A robot thumb bends on a swivel that itself swings across the palm. This cover rides on the swivel and hides the links between both axes.

Datum: the bend pin's middle; x along the pin, y toward the swing axis, z up, in mm.

- Swivel hub: radius 4 about the swing axis at x = 8.5, y = 25.5; top at z = 5.5. On it lie a loose washer, 6 x 0.8, and an M2 screw with a 3.8 head, driven from above with the cover in place.
- Inside: pins 16 long; link eyes reaching y = 19.8; the thumb's motor, which passes out through the top and reaches y = 17.1 with the thumb upright.
- Outside: a sleeve, 20 wide inside, slides over it as the thumb bends 35°.
- Fixed to the palm, while the swivel swings 90°: a rubber collar round the hub, with a socket of radius 7 at its foot; under the hub a bearing jaw of radius 6.6, its flange reaching up to z = -1.7.
- The motor's wires and their plug leave behind the hub.
- Neither motion may stretch it.
- Indoor use; no sealing asked.
- 3,000 a year.

Since it rides on the swivel, the cover can be bonded there and stand still while the thumb turns inside it and the sleeve slides outside. Its outer surface is therefore rounded about the bend pin, at a radius of 24.9 mm.

The width is squeezed between pins and sleeve. Inside it is 16.6 mm, 0.3 mm clear of each pin end. Outside it is 19.2 mm over four folds on each side, 0.4 mm clear of the sleeve. The end wall stands at 21.2 mm and is 0.8 mm thick, which leaves 0.6 mm to the link eyes.

A ball-shaped dome covers the front of the hub, round about the swing axis so that it can turn in the collar's socket, 0.3 mm clear at the foot. Its 4 mm hole passes the screw's head and key. Its shape alone would not keep the 6 mm washer: the dome is cut away behind, toward +x, and the third or so of the hole's rim that is left stops the washer from rising but not from sliding out when the thumb is taken off. The washer is therefore glued under that rim with cyanoacrylate, its underside left bare, before the cover is bonded on. The rim gives the glue about 5 mm² to hold a washer of 0.15 g, and the pocket is 0.1 mm higher than the washer, which leaves room for the glue. Pushed against the pocket's wall, the washer stands 0.1 mm off centre, as much as its 2.2 mm bore allows the M2 screw. A window behind the hub lets the wires out.

It is transfer moulded in chloroprene over a core that draws straight down.

The part in build123d (millimetres):

```python
"""Thumb bellows. Its folds fan out from the web of the thumb; its ball is bonded on the swivel's hub, has the washer glued under its rim, and is open on top for the screw and at the back for the lead."""

from functools import cache
from build123d import *

GEAR_MODULE = 0.4
GEAR_TEETH = 22
CENTRES = GEAR_MODULE * GEAR_TEETH
MOTOR_D = 10
SWING_AT = (-15, 14.5, 41)
SWING_TILT = 8
ARM_OFFSET = 8.5
ARM_H = 6
HEEL_R = 8
BEND_R = 25.5
THUMB_ROD_Y = 3.3
BELLOWS_R, BELLOWS_END, BELLOWS_HALF, BELLOWS_FOLDS = 24.9, 21.2, (8.9, 9.6), 4  # from the bend pin; half widths at root and crest
DOME = [(6.7, -0.4), (6.1, 3.6), (4.4, 6.8), (2.2, 8.5), (0, 8.9)]  # the bellows' ball on the swing axis: radius, height
DOME_HOLE = 4  # passes the swivel screw and its key
SKIN = 0.8
BOOT_PLAY = 0.3
HUB_FLANGE = (12.5, 0.8)
NOSE_TOP = -2.5
NOSE_R = 6.6
SWIVEL_WASHER = (2.2, 6, 0.8)  # bore, outside diameter, thickness
HUB_R = 4
HUB_Z = NOSE_TOP + HUB_FLANGE[1]
HUB_TOP = 5.5
LOW = (Align.CENTER, Align.CENTER, Align.MIN)
HIGH = (Align.CENTER, Align.CENTER, Align.MAX)
CUT, KEEP = Mode.SUBTRACT, Mode.INTERSECT
FROM_BACK = Rot(90, 0, 0)
SWING = Pos(*SWING_AT) * Rot(-SWING_TILT, 0, 0)
ARM = SWING * Pos(-BEND_R, ARM_OFFSET, 0) * Rot(0, 0, -90)


def swivel_neck():
    """The swivel's hub, and the web that joins it to the arm."""
    with BuildSketch() as plan:
        with BuildLine():
            hub = CenterArc((0, 0), HUB_R, 215, 195)
            Polyline(hub @ 1, (2.2 - HEEL_R, 7), (2.2 - HEEL_R, 2.6), hub @ 0)
        make_face()
    return plan.sketch


def arch(r, half, corner):
    """A rounded disc on the bend pin."""
    with BuildPart() as disc:
        Cylinder(r, 2 * half, rotation=(0, 90, 0))
        fillet(disc.edges().filter_by(GeomType.CIRCLE), corner)
    return disc.part


def fold_outline(start):
    """A level section of the bellows, from y = start to its end wall."""
    (root, crest), pitch = BELLOWS_HALF, (BELLOWS_END - 1.5 - start) / BELLOWS_FOLDS
    with BuildSketch() as outline:
        with BuildLine():
            for y in (start + k * pitch for k in range(BELLOWS_FOLDS)):
                ThreePointArc((root, y), (crest, y + pitch / 2), (root, y + pitch))
            corner = RadiusArc((root, BELLOWS_END - 1.5), (root - 2.2, BELLOWS_END), -2.5)
            Line(corner @ 1, (0, BELLOWS_END))
            Line((0, start), (root, start))
            mirror(about=Plane.YZ)
        make_face()
    return outline.sketch


ON_HUB = ARM.inverse() * SWING


def dome(profile, floor, grown=0.0):
    with BuildPart() as body:
        with BuildSketch(Plane.YZ):
            with BuildLine():
                side = Spline([(r + grown * bool(r), z + grown * max(z, 0) / profile[-1][1]) for r, z in profile], tangents=((0, 1), (-1, 0)))
                Polyline(side @ 1, (0, floor), ((side @ 0).X, floor), side @ 0)
            make_face()
        revolve()
    return body.part


@cache
def bellows_room():
    """Clears the thumb's root and links, and fits the swivel's neck."""
    half = BELLOWS_HALF[0] - 0.6
    with BuildPart() as room:
        with BuildSketch(Pos(0, BELLOWS_END - SKIN, 0)):
            RectangleRounded(2 * half, 30, 1.7, align=(Align.CENTER, Align.MAX))
        extrude(amount=BELLOWS_R, both=True)
        add(arch(BELLOWS_R - SKIN, half + 0.5, 5), mode=KEEP)
        with BuildSketch(Pos(0, THUMB_ROD_Y + CENTRES + MOTOR_D / 2 + BOOT_PLAY, 0)):
            RectangleRounded(2 * half, 30, 5, align=(Align.CENTER, Align.MAX))
        extrude(amount=BELLOWS_R + 1, both=True)
        extrude(ON_HUB * swivel_neck(), amount=HUB_TOP, both=True)
        with Locations(ON_HUB * Pos(0, 0, HUB_TOP)):
            Cylinder(SWIVEL_WASHER[1] / 2 + 0.1, SWIVEL_WASHER[2] + 0.1, align=LOW)  # the washer's pocket, with 0.1 over it for the glue
            Cylinder(DOME_HOLE / 2, 4, align=LOW)
        with Locations(ON_HUB * Pos(0, 0, HUB_Z + BOOT_PLAY)):
            Cylinder(NOSE_R + BOOT_PLAY, ARM_H, align=HIGH)
    return room.part


with BuildPart() as ball:
    with BuildSketch():
        add(swivel_neck())
        offset(amount=SKIN)
    extrude(amount=HUB_TOP + SKIN)
    fillet(ball.edges().group_by(Axis.Z)[-1], 0.7)
    add(dome(DOME, NOSE_TOP + BOOT_PLAY))
    split(bisect_by=Plane((0, 1.3, 0), z_dir=(-0.2, 1, 0.25)))
with BuildPart() as bellows:
    loft([Pos(0, 0, z) * fold_outline(start) for z, start in ((-ARM_H / 2, 3.2), (BELLOWS_R, 12))], ruled=True)
    add(arch(BELLOWS_R, BELLOWS_HALF[1] + 0.1, 6), mode=KEEP)
    split(bisect_by=Plane((0, BELLOWS_END, -1), z_dir=(0, -1, 1)))
    add(ON_HUB * ball.part)
    add(bellows_room(), mode=CUT)
    with BuildSketch(Plane(ON_HUB * Pos(0, 2.5, 0) * FROM_BACK)):
        with Locations((-4.1, 2)):
            RectangleRounded(6.2, 15.6, 1.5)
    extrude(amount=6, mode=CUT)

result = bellows.part
```
